Needed: a clamp that holds a bought gearmotor under the deck of a toy tank, one on each side, 100,000 a year.

Datum for the right side: the deck's underside, 14.5 mm behind the output shaft, on the gearbox's centre plane. x runs rearward and y outboard. The left side is the mirror image.

- The gearbox is 18.8 mm wide and 22.5 mm high, and must be pressed against the deck.
- A peg, 4 mm across and 2 mm proud, stands on its outboard face at x = -3.5, 11.25 mm down. Some batches have it on the inboard face.
- The deck offers threaded bosses at (2.5, -12.5) and (0, 12.5), 4.4 mm across and 2.6 mm high. The screws are 2.2 x 28 mm.
- The track pulls the gearbox rearward with 4 N.
- Nothing but screw heads may hang more than 27 mm below the deck.
- A child fits it, and must not be able to pick the wrong hand.

Mirror-image sides and a child's hands call for one piece that serves both. Turned half round, the saddle needs its inboard screw on the other side of centre, so it has two inboard holes, at x = ±2.5, and one outboard.

It is a U of moulded ABS, 24.75 mm high, whose legs land on the deck. That leaves 0.25 mm under the gearbox. Two small crush ribs, 0.49 mm high, bridge the gap with 0.24 mm of squeeze and press the gearbox up. Its height and the depth of the saddle's bed are both moulded, each may be 0.1 mm off, and together they can leave 0.2 mm of extra room. The ribs then still have 0.04 mm of squeeze. Ribs of 0.29 mm would have no more than that to start with, so many gearboxes would sit loose.

In the hollow outboard leg a central tooth, 3 mm high, stops the peg against the track's pull. The peg comes to one flank on the right side and to the other on the left. Two channels in the inboard leg take a peg on that face.

Bores guide the long screws through the lower half, and notches clear the deck's bosses. One slide forms two windows in the inboard leg.

CAD program (build123d, mm):

```python
"""Saddle. Its legs land on the deck at z = 0, and its inboard side is -y."""

import math
from build123d import *

DRAFT, FINE_DRAFT = 1.0, 0.6  # degrees on moulded walls, and on bosses and boxes
SCREW_D = 2.2
CLEAR = 2.5
PLAY = 0.2  # on the diameter of moulded running fits
FRONT_X = -74.5
BOX_W = 22.5
BOX_T = 18.8
SPLIT = BOX_T / 2
PEG_X = -11
PEG_D = 4
GRID = 5
BOSS_D = 2 * SCREW_D
SADDLE_BOSS = 2.6
SADDLE_X, SADDLE_L, SADDLE_W, SADDLE_FLOOR, SADDLE_SKIN = -60, 15, 30, 2, 1.2
SADDLE_SCREW_Y, SADDLE_SCREW_X = 12.5, GRID / 2
BED_GAP, BED_CRUSH = 0.25, 0.24  # two crush ribs bridge the gap under the gearbox and press it to the deck, even if both mouldings are 0.1 off
TOOTH_H, TOOTH_FLANK = 3, 20  # in the outboard leg: the gearbox's peg bears on it against the track's pull
BASE = (Align.CENTER, Align.CENTER, Align.MIN)
SIDES, CENTRE = (-1, 1), [(0, 0)]


def lean(height, degrees=DRAFT):
    return abs(height) * math.tan(math.radians(degrees))


def post(places, d, root, tip, draft=FINE_DRAFT, mode=Mode.ADD):
    """Round bosses or core pins along z, d across at the root and drafted toward the tip."""
    ends = (d / 2, d / 2 - lean(tip - root, draft))[:: 1 if tip > root else -1]
    with Locations(*[(x, y, min(root, tip)) for x, y in places]):
        if draft:
            Cone(*ends, abs(tip - root), align=BASE, mode=mode)
        else:
            Cylinder(d / 2, abs(tip - root), align=BASE, mode=mode)


def bore(places, d, mouth, floor, draft=0):
    post(places, d, mouth, floor, draft, Mode.SUBTRACT)


def prism(outline, height, degrees):
    """A level outline raised (or, if height is negative, sunk) with walls that lean in by degrees."""
    face = outline.face()
    solid = Solid.extrude(face, Vector(0, 0, height))
    walls = [f for f in solid.faces() if abs(f.normal_at().Z) < 0.5]
    return solid.draft(walls, Plane(face.center(), z_dir=(0, 0, height)), degrees) if degrees else solid


def block(places, length, width, root, tip, draft=FINE_DRAFT, radius=0, mode=Mode.ADD):
    """Ribs, pads or pockets along z, at size at the root and drafted toward the tip."""
    with BuildSketch(Plane.XY.offset(root)) as outline:
        RectangleRounded(length, width, radius) if radius else Rectangle(length, width)
    with Locations(*places):
        add(prism(outline.sketch, tip - root, draft), mode=mode)


SADDLE_H = BOX_W + BED_GAP + SADDLE_FLOOR
GUIDE_Z = -(BOX_W + PEG_D) / 2 - 0.5  # the screws run in bores from the saddle's floor up to just under the gearbox's peg
SADDLE_HOLES = [(-SADDLE_SCREW_X, -SADDLE_SCREW_Y), (SADDLE_SCREW_X, -SADDLE_SCREW_Y), (0, SADDLE_SCREW_Y)]


def saddle_room():
    """What the saddle leaves free: the gearbox's bed, hollow legs with a tooth that stops its peg on either hand, and notches that take the deck's bosses"""
    bed, floor, reach = BOX_T + PLAY + 2 * lean(BOX_W, FINE_DRAFT), SADDLE_FLOOR - SADDLE_H, SADDLE_W / 2 - SADDLE_SKIN
    peg_x, notch = SADDLE_X - FRONT_X + PEG_X, BOSS_D - 0.6
    tooth = 2 * (abs(peg_x) - PLAY + lean(BOX_W / 2 + GUIDE_Z, TOOTH_FLANK)) - PEG_D / math.cos(math.radians(TOOTH_FLANK))  # across its root
    with BuildPart() as room:
        block([(s * peg_x, -reach / 2) for s in SIDES], PEG_D + PLAY + 2 * lean(BOX_W, FINE_DRAFT), reach, 0, GUIDE_Z)
        block([(0, reach / 2)], 6, reach, 0, GUIDE_Z)
        block([(s * 4.2, reach / 2) for s in SIDES], 3.4, reach, 0, floor)
        with BuildSketch(Plane.XZ):
            with Locations((0, GUIDE_Z)):
                Trapezoid(tooth, TOOTH_H, 90 - TOOTH_FLANK, align=(Align.CENTER, Align.MIN))
        extrude(amount=CLEAR / 2 - SADDLE_SCREW_Y, mode=Mode.SUBTRACT)  # it ends short of the screw
        block(CENTRE, 2 * SADDLE_L, bed, 0, floor)
        block([(0, -SADDLE_W / 2)], 2 * SADDLE_SCREW_X + notch, SADDLE_W, 0, -SADDLE_BOSS - PLAY)
        block([(0, SADDLE_W / 2)], notch, SADDLE_W, 0, -SADDLE_BOSS - PLAY)
        block([(s * GRID, 0) for s in SIDES], 0.9, 6, floor, BED_CRUSH - BOX_W, 40, mode=Mode.SUBTRACT)
    return room.part


def saddle_windows():
    with BuildPart() as windows:
        with BuildSketch(Plane.XZ.offset(SPLIT + 1)):
            with Locations((-3.2, -8.5), (3.2, -8.5)):
                RectangleRounded(3.2, 8, 0.8)
        extrude(amount=6)
    return windows.part


with BuildPart() as saddle:
    block(CENTRE, SADDLE_L + 0.4, SADDLE_W + 0.2, 0, -SADDLE_H, radius=0.8)
    add(saddle_room(), mode=Mode.SUBTRACT)
    bore(SADDLE_HOLES, CLEAR + 0.1, -SADDLE_H, GUIDE_Z, FINE_DRAFT)
    add(saddle_windows(), mode=Mode.SUBTRACT)

result = saddle.part
```
